- Outer half of a free-running wheel for an underwater robot. It carries half of the tread and a decorative disc.
- Datum: the wheel's axis and the seam with the inner half; z outward.
- Inner half: 60 mm outside radius at the seam, with a tongue from radius 56.9 to 58.1 that stands 1.5 mm above it. Its hub, radius 6.7, ends at z = 8.5; the axle's head, radius 6, reaches z = 11.1.
- Disc: radius 49.5, underside at z = 11.5. Five hooks, 7 mm wide, at 36° and every 72° on, reach down inside radius 49.6 and catch outward under an edge at z = 1.5. Between them are five openings out to radius 43.5.
- Load: 100 N on the tread.
- The robot weighs 3.7 N in water, so the wheel must flood.
- Sun, chlorine.
- 160,000 a year.

Flooding comes first. A closed wheel would trap about 200 cm³, or 2 N of lift, and four of them would float the robot. The web behind the disc therefore has five rounded windows, 1.8 mm smaller all round than the disc's own.

The web is 3 mm thick and seats the disc at z = 11.5. Its centre hole, radius 8, clears the axle's head by 2 mm. Five slots pass the hooks, and a short cylinder below the web ends at z = 1.5 as their catch.

The rim is about 3 mm thick and has a rebate for the inner half's tongue, which centres the halves for welding. It tapers from radius 60 at the seam to 57.6 near the edge. The tread is ten trapezoids and ten slots, 1.1 mm deep, all open toward the edge, so the mould parts at the seam without slides. ASA stands the sun and welds to its own kind.

The part in FreeCAD (millimetres):

```python
"""Wheel outer."""

import math

import FreeCAD as App
import Part
from FreeCAD import Vector

wheel_r = 60
wheel_half = 17
wheel_edge_r = 57.6
wheel_face_r = 56
wheel_wall = 3.2
tread_blocks, tread_depth = 10, 1.1
insert_r = 49.5
insert_z = 11.5
spokes = 5
window_r, window_side_r, window_side_x, window_side_y, window_corner = 43.5, 64, 62.5, 41.5, 4
hook_z = 1.5
hook_w = 7

origin, axis_z = Vector(0, 0, 0), Vector(0, 0, 1)


def turned(*profile):
    """A body of revolution about z through the points (radius, z)."""
    points = [Vector(r, 0, z) for r, z in profile]
    face = Part.Face(Part.makePolygon(points + points[:1]))
    return face.revolve(origin, axis_z, 360)


def polar(shape, count, start=0):
    """Copies of the shape, evenly spaced about z."""
    return [shape.rotated(origin, axis_z, start + i * 360 / count) for i in range(count)]


def tread(way, start):
    """The hollows of one half of the tread: trapezoids that open to the edge, and a slot between each two."""
    edge = wheel_half - 1.6

    def block(*profile):
        points = [Vector(wheel_r - 8, y, way * z) for y, z in profile]
        return Part.Face(Part.makePolygon(points + points[:1])).extrude(Vector(10, 0, 0))

    trapezoid = block((-5.5, 4), (5.5, 4), (13, 18), (-13, 18))
    slot = block((-1.1, 2.5), (1.1, 2.5), (1.5, 18), (-1.5, 18))
    hollows = polar(trapezoid, tread_blocks, start) + polar(slot, tread_blocks, start + 180 / tread_blocks)
    floor_r = wheel_edge_r - tread_depth - (wheel_r - wheel_edge_r) * 4 / edge
    floor = turned((0, 0), (wheel_r - tread_depth, 0), (floor_r, way * (edge + 4)), (0, way * (edge + 4)))
    return Part.makeCompound(hollows).cut(floor)


def on_circle(centre, radius, towards):
    """The point of a circle that lies in the direction of another point."""
    return centre + (towards - centre).normalize() * radius


def window(inset):
    """A rounded triangle between two spokes."""
    corner_r = window_corner - inset
    upper = Vector(window_side_x, window_side_y, 0)
    lower = Vector(window_side_x, -window_side_y, 0)
    sides = [(upper, window_side_r - inset), (origin, window_r - inset), (lower, window_side_r - inset)]

    # centres of the corner fillets
    rim, side = window_r - window_corner, window_side_r - window_corner
    distance = math.hypot(window_side_x, window_side_y)
    angle = (math.acos((rim**2 + distance**2 - side**2) / (2 * rim * distance))
             - math.atan2(window_side_y, window_side_x))
    x, y = rim * math.cos(angle), rim * math.sin(angle)
    tip = Vector(window_side_x - math.sqrt(side**2 - window_side_y**2), 0, 0)
    corners = [tip, Vector(x, -y, 0), Vector(x, y, 0)]

    edges = []
    for i, (centre, radius) in enumerate(sides):
        start, end = corners[i], corners[(i + 1) % 3]
        next_centre, next_radius = sides[(i + 1) % 3]
        a = on_circle(centre, radius, start)
        b = on_circle(centre, radius, end)
        c = on_circle(next_centre, next_radius, end)
        edges.append(Part.Arc(a, on_circle(centre, radius, (start + end) * 0.5), b).toShape())
        edges.append(Part.Arc(b, on_circle(end, corner_r, (b + c) * 0.5), c).toShape())
    return Part.Face(Part.Wire(edges))


def make_wheel_outer():
    h, seat = wheel_half, insert_r + 0.4
    wheel = turned((wheel_r, 0), (wheel_edge_r, h - 1.6), (wheel_face_r, h), (seat + 0.8, h), (seat + 0.1, h - 0.7), (seat, insert_z), (8, insert_z), (8.1, insert_z - 3), (seat, insert_z - 3), (seat + 0.1, hook_z),
                   (seat + 1.8, hook_z), (seat + 2.1, h - wheel_wall), (54.6, h - wheel_wall), (56.8, 1.6), (58.2, 1.6), (58.4, 0))
    wheel = wheel.cut(tread(1, 180 / tread_blocks))

    base = Vector(0, 0, insert_z - 3.5)
    opening = window(1.8).translated(base).extrude(Vector(0, 0, 4))
    wheel = wheel.cut(Part.makeCompound(polar(opening, spokes)))

    # slots for the insert's hooks
    slot = Part.makeBox(4.4, hook_w + 0.6, 4, base + Vector(seat - 1 - 4.4 / 2, -(hook_w + 0.6) / 2, 0))
    slots = Part.makeCompound(polar(slot, spokes, 180 / spokes))
    wheel = wheel.cut(slots.common(Part.makeCylinder(seat, 4, base)))
    return wheel.removeSplitter()


result = make_wheel_outer()
Part.show(result)
```
